To free a valve actuator for hand drive, this gear slides out of mesh along its axis with the rod that carries it. Heights are in mm from the gear's foot in the working position.
- Rod: 2.85 across, with a collar below at 0 and a stop above at 8. It does not turn; the gear does, at about 550 rpm.
- Motor pinion: module 0.5, 14 teeth, shift +0.3, from −1 to 5.5, centre distance 16. It should stay in mesh at all times.
- Driven wheel: module 0.6, 48 teeth, shift −0.3, from 4.4 to 6.9, centre distance 19.8. Its pinion below 4.4 limits this gear to a radius of 13.
- Released: the rod moves 4 down. The driven wheel must then be clear by at least 1, and the teeth must find each other again on the way back.
- Torque: 9 mNm.
- 50,000 a year, greased, 0 to 50 °C.

At 9 mNm the output teeth carry only 9 / 5.4 = 1.7 N, so moulded acetal is strong enough, and it runs quietly at 550 rpm.

The heights follow from the 4 mm slide. The 50-tooth wheel spans 1.3 to 3.8 mm. Pressed down, it still overlaps the motor's pinion by 0.8 mm. The 18-tooth pinion reaches from 3.8 to 6.5 mm and overlaps the driven wheel by 2.1 mm, bevelled ends included. Released, its top drops to 2.5 mm, 1.9 mm below the driven wheel.

The pinion's upper tooth ends are bevelled to points, so that they slip between the other teeth when the rod returns. Square ends could land on the ends of the driven wheel's teeth and stay out of mesh. Both flanks of all 18 teeth are bevelled there at 45°, down to an edge 0.1 mm wide, which takes about 0.5 mm of the height at the pitch circle. A point could still rest on a flat end, so I ask the driven wheel's designer for the same bevels on its lower tooth ends. The 50-tooth wheel never leaves mesh and needs no points.

A bore of 3.0 mm gives 0.15 mm of play on the rod over a 7.5 mm land, which keeps the gear upright. The gear is 7.8 mm long and has 0.2 mm of end float.

CAD program (FreeCAD, mm):

```python
"""Release gear."""

import FreeCAD as App
import Part
from FreeCAD import Vector
from math import acos, cos, degrees, pi, radians, tan

PLATE_Z = 106.1
HUB_D = 6
GEAR_PLAY = 0.15
GEAR_LAND = 7.5
RELEASE_WHEEL = (1.3, 3.8)
ROD_D = 2.85
RELEASE_Z = 97.5
SPRING_TOP = 121
MAGNET_Z = 131.6
SHIFT, BACKLASH = 0.3, 0.18  # in modules
MESHES = [(0.8, 14, 54, 127), (0.6, 15, 40, 55), (0.6, 18, 45, 57), (0.6, 18, 48, 58), (0.6, 18, 48, 84), (0.5, 14, 50, 170)]


def boss(d, start, end, draft):
    height = abs(end - start)
    return Part.makeCone(d / 2, d / 2 - height * tan(radians(draft)), height, Vector(0, 0, start), Vector(0, 0, end - start))


def teeth(module, count, shift, phase, z0, z1, pointed=False):
    """Spur teeth of 20 degrees; one points along phase. Each flank is an arc through three points of the involute"""
    pitch, pressure = module * count / 2, radians(20)
    base, root, tip = pitch * cos(pressure), pitch + module * (shift - 1.3), pitch + module * (shift + 1)
    foot = max(base, root + 0.2 * module)

    def point(radius, tooth, side, flare=0):
        roll = acos(min(base / radius, 1))
        half = (pi / 2 + 2 * shift * tan(pressure) - BACKLASH / 2) / count + tan(pressure) - pressure - tan(roll) + roll
        angle = phase + 360 * tooth / count + side * degrees(half + flare / radius)
        return App.Rotation(Vector(0, 0, 1), angle).multVec(Vector(radius, 0, z0))

    edges = []
    for k in range(count):
        edges.append(Part.LineSegment(point(root, k, -1, 0.1 * module), point(foot, k, -1)).toShape())
        edges.append(Part.Arc(*[point(r, k, -1) for r in (foot, (foot + tip) / 2, tip)]).toShape())
        edges.append(Part.LineSegment(point(tip, k, -1), point(tip, k, 1)).toShape())
        edges.append(Part.Arc(*[point(r, k, 1) for r in (tip, (foot + tip) / 2, foot)]).toShape())
        edges.append(Part.LineSegment(point(foot, k, 1), point(root, k, 1, 0.1 * module)).toShape())
        edges.append(Part.LineSegment(point(root, k, 1, 0.1 * module), point(root, k + 1, -1, 0.1 * module)).toShape())
    gear = Part.Face(Part.Wire(edges)).extrude(Vector(0, 0, z1 - z0))
    if pointed:  # at the upper end, so that they slide into mesh: 45 degrees on both flanks, to an edge 0.1 wide
        bevels = []
        for k in range(count):
            for side in (-1, 1):
                section = [(0.02, 0.03), (0.75, -0.7), (0.75, 0.03), (0.02, 0.03)]
                corners = [Vector(root + 0.1, side * out, z1 + up) for out, up in section]
                bevel = Part.Face(Part.makePolygon(corners)).extrude(Vector(tip - root, 0, 0))
                bevel.rotate(Vector(0, 0, 0), Vector(0, 0, 1), phase + 360 * k / count)
                bevels.append(bevel)
        gear = gear.cut(Part.Compound(bevels))
    return gear


def wheel(mesh, z0, z1):
    module, _, count, bearing = mesh
    return teeth(module, count, -SHIFT, bearing, z0, z1)


def pinion(mesh, z0, z1, wheel_turn=0, pointed=False):
    module, count, wheel_count, bearing = mesh
    return teeth(module, count, SHIFT, bearing + 180 + (180 - wheel_turn * wheel_count) / count, z0, z1, pointed)


ROD_CLIPS = (PLATE_Z - 0.6, SPRING_TOP, MAGNET_Z - 0.6, MAGNET_Z + 2.1)


def bearing_bore(pin_d, start, length):
    """A straight land from start, relieved and drafted toward both ends."""
    d, end = pin_d + GEAR_PLAY, min(start + GEAR_LAND, length)
    bore = [Part.makeCylinder(d / 2, end - start, Vector(0, 0, start))]
    for z0, z1 in ((start, 0), (end, length)):
        if z0 != z1:
            bore.append(Part.makeCone((d + 0.3) / 2, (d + 0.6) / 2, abs(z1 - z0), Vector(0, 0, z0), Vector(0, 0, z1 - z0)))
    return bore


stage = 4
pinion_span = (RELEASE_WHEEL[1], 6.5)
wheel_span = RELEASE_WHEEL
length = ROD_CLIPS[0] - 0.2 - RELEASE_Z
land = 0
pin_d = ROD_D

part = pinion(MESHES[stage], *pinion_span, pointed=True).multiFuse([
    wheel(MESHES[stage + 1], *wheel_span),
    boss(HUB_D, length, wheel_span[1], draft=-0.7),
    boss(HUB_D, 0, 2, draft=-2),
]).removeSplitter()
for tool in bearing_bore(pin_d, land, length):
    part = part.cut(tool)

result = part.removeSplitter()
Part.show(result)
```
